This is the last segment of a prosthetic index finger. Datum: its hinge axis, in the middle of the finger's width; x to the back of the finger, y along the hinge, z to the fingertip (mm).

1. The neighbouring segment's lug fills y = -6 to 1 on the hinge. That segment's body ends 3.4 before the axis.
2. The hinge pin turns in that lug. This part grips its 2.5 shank, beyond y = 1.
3. A link 2.6 thick, centred on y = 0, comes from the neighbour on the palm side. It turns on a 2.5 pin at x = -5.5, z = 7.3, which this part holds.
4. It bends from 4.5 to 35°.
5. A 10 N knock on the pad puts up to 32 N into the link.
6. It ends 20 to 25 past the hinge and touches objects and skin.
7. 50 a year, each length scaled to the wearer.

Lengths change with the wearer, so the tip is printed from nylon powder in PA12, and its holes are reamed afterwards. It is 13.4 mm wide, 11.6 mm deep and ends 23 mm past the hinge.

One lug of 2.8 mm radius fills y = 1.3 to 6.7, which leaves 0.3 mm to the neighbour's lug. The body starts at z = 4.2, and its palm-side corner still clears the neighbour at 35°.

The link enters a pocket 5 mm wide, open toward the palm. Two bosses inside narrow the gap to 3 mm, so the link is guided with 0.2 mm on each side. The pin's hole is 2.48 mm and 12 mm deep, and stops inside the far cheek. About 8.6 mm of it bears the pin, and 32 N gives 1.5 MPa there.

The pad's end has a 7.5 mm radius and its edges 3.4 mm, so beyond the pocket no sharp edge meets an object or skin. Skin also meets the pocket's rim and the body's edge at z = 4.2, so both have a 0.5 mm radius. The sides' rounding leaves 6.6 mm of the palm side flat, and the 5 mm pocket with its rounded rim takes 6 mm of that; a 7.6 mm pocket would cut into the rounding.

The lug's outer edges, at y = 6.7, are still sharp, and at the back its square corner stands 0.5 mm out of the body's rounded one, up to z = 4.8. Skin can meet these too. Before the tip is fitted, the edges must be rounded to 0.5 mm by hand and the corner filed level with the body.

The side rounds off under the pin's outer end too. A 12 mm pin, level with the flat of the side, would stand up to 0.28 mm proud there with its steel edge. The pin's designer is therefore asked for a length of 11.6 mm. Driven to the floor of its 12 mm hole, the pin ends 0.4 mm below the flat, and at least 0.12 mm below the rounded side.

The model, in CadQuery:

```python
"""Index tip."""

import cadquery as cq

PLAY = 0.3
FIT = 0.15
LEAD_IN = 0.3
FAR = 60  # beyond the hand
TIPS = {"index": 23, "middle": 25.5, "ring": 22, "little": 17.5}
TIP_WIDTH = 13.4
END_LUG_R = 2.8
PAD, PAD_R, PAD_EDGE, TIP_START, TIP_CORNER = -8.8, 7.5, 3.4, 4.2, 1.2
TIP_POCKET, TIP_POCKET_OVER, TIP_POCKET_BACK = 5, 3.2, -1.8
TIP_RIM = 0.5  # radius of the pocket's rim and of the edge where the body starts
LUG_SPLIT = 1
LUG_WEB = -0.5
TIP_PIN = (-5.5, 7.3)
BOSS_R = 2.3
ROD_T = 3
LINK_PIN_D = 2.5
TIGHT = -0.02
TIP_PIN_DEEP = 12  # the hole's depth; the pin is to be 11.6 long, so that it ends below the rounded side
END_PIN = (2.5, 3.4, 12.6, 5.8)


def xyz(p, y):
    return (p[0], y, p[1])


def cross_hole(d, p, y0, y1):
    """A pivot hole along y, from its mouth y0 to y1."""
    r = d / 2
    lead_end = y0 + (LEAD_IN if y1 > y0 else -LEAD_IN)
    return (
        cq.Workplane("XY", origin=xyz(p, 0))
        .polyline([(0, y0), (r + LEAD_IN, y0), (r, lead_end), (r, y1), (0, y1)])
        .close()
        .revolve(360, (0, 0), (0, 1))
    )


finger = "index"
length = TIPS[finger]
width = TIP_WIDTH
lug_r = END_LUG_R
pin = TIP_PIN
lug_start = LUG_SPLIT + PLAY
lug_width = width / 2 - lug_start
pocket_top = pin[1] + TIP_POCKET_OVER

part = (
    cq.Workplane("XZ")
    .moveTo(lug_r, TIP_START)
    .lineTo(lug_r, length)
    .lineTo(PAD + PAD_R, length)
    .tangentArcPoint((PAD, length - PAD_R), relative=False)
    .lineTo(PAD, TIP_START)
    .close()
    .extrude(width / 2, both=True)
)
part = part.faces("<Y or >Y").edges("not(<Z or >X)").fillet(PAD_EDGE)
part = part.faces(">X").edges("not <Z").fillet(TIP_CORNER)

pocket = cq.Workplane("XY", origin=(-FAR, -TIP_POCKET / 2, lug_r + FIT)).box(
    FAR + TIP_POCKET_BACK, TIP_POCKET, pocket_top - lug_r - FIT, centered=False
)
part = part.cut(pocket)

# the pocket's rim on the palm side, and all edges where the body starts
rim = part.faces("<X").edges(
    cq.selectors.BoxSelector(
        (PAD - 0.1, -TIP_POCKET / 2 - 0.1, 0),
        (PAD + 0.1, TIP_POCKET / 2 + 0.1, pocket_top + 0.1),
    )
)
part = rim.add(part.faces("<Z").edges()).fillet(TIP_RIM)

# the lug, whose web reaches past the rounded edge
lug = cq.Workplane("XZ", origin=(0, lug_start, 0)).circle(lug_r).extrude(-lug_width)
web = cq.Workplane("XY", origin=(LUG_WEB, lug_start, 0)).box(
    lug_r - LUG_WEB, lug_width, TIP_START + TIP_RIM + 0.1, centered=False
)
part = part.union(lug).union(web)

for side in (-1, 1):
    boss = (
        cq.Workplane("XZ", origin=xyz(pin, side * ROD_T / 2))
        .circle(BOSS_R)
        .extrude(-side * (TIP_POCKET - ROD_T) / 2)
    )
    part = part.union(boss)

part = part.cut(cross_hole(END_PIN[0], (0, 0), lug_start, width / 2))
part = part.cut(cross_hole(LINK_PIN_D + TIGHT, pin, width / 2, width / 2 - TIP_PIN_DEEP))

result = part
```
